Inside a serving robot shaped like a standing figure, one upright joins the base to the waist and carries everything above, with 200 needed a year. It is welded between two horizontal steel plates whose facing sides are 544 mm apart, and passes on a forward bending moment of 90 N m from a loaded tray, whose front edge, 430 mm ahead, should dip by no more than 5 mm through the upright's bending. A screen's bracket is screwed to its front by two M4 screws, 371 and 415 mm above the lower plate, on the centreline.

The moment is the same along the whole length, so a plain tube of constant section suits it: 30 x 30 x 2 mm S235, sawn square to 544 mm. Steel welds straight to the plates, and a flat front gives the bracket its seat.

At the screw holes the section modulus is about 1,700 mm³, so 90 N m gives 53 MPa, against a yield of 235. Stiffness matters more. The top tilts by 90,000 x 544 / (210,000 x 28,000) = 0.0083 rad, which lowers the tray's front edge by 3.6 mm.

The two M4 threads are cut straight into the front wall. Its 2 mm give nearly three turns, enough for a light screen, and no nut has to be reached inside a closed tube.

The part in CadQuery (millimetres):

```python
"""Spine."""

import cadquery as cq

MOUNT_SCREW = 22
FRONT_SCREEN_Z = 887
PLATE_T, THIN_T = 6, 4
CASTOR_H = 70
FLOOR_Z = CASTOR_H + PLATE_T  # top of the base plate
POST_L = 204
MIDDLE_Z = FLOOR_Z + POST_L
DECK_Z = MIDDLE_Z + THIN_T
TOP_Z = DECK_Z + POST_L
TUBE = 30
TUBE_WALL = 2
WAIST_Z = 1044
MOUNT_SCREWS = [(0, y * MOUNT_SCREW) for y in (-1, 1)]
SPINE_L = WAIST_Z - TOP_Z - 2 * PLATE_T
SPINE_TAPS = [FRONT_SCREEN_Z + y - TOP_Z - PLATE_T for _, y in MOUNT_SCREWS]


def square_tube(wall, length):
    bore = (
        cq.Workplane("XY")
        .rect(TUBE - 2 * wall, TUBE - 2 * wall)
        .extrude(length)
        .edges("|Z")
        .fillet(1)
    )
    return (
        cq.Workplane("XY")
        .rect(TUBE, TUBE)
        .extrude(length)
        .edges("|Z")
        .fillet(wall + 1)
        .cut(bore)
    )


# M4 for the front screen's bracket
taps = (
    cq.Workplane("XZ")
    .pushPoints([(0, z) for z in SPINE_TAPS])
    .circle(4 / 2)
    .extrude(TUBE)
)
spine = square_tube(TUBE_WALL, SPINE_L).cut(taps)

result = spine
```
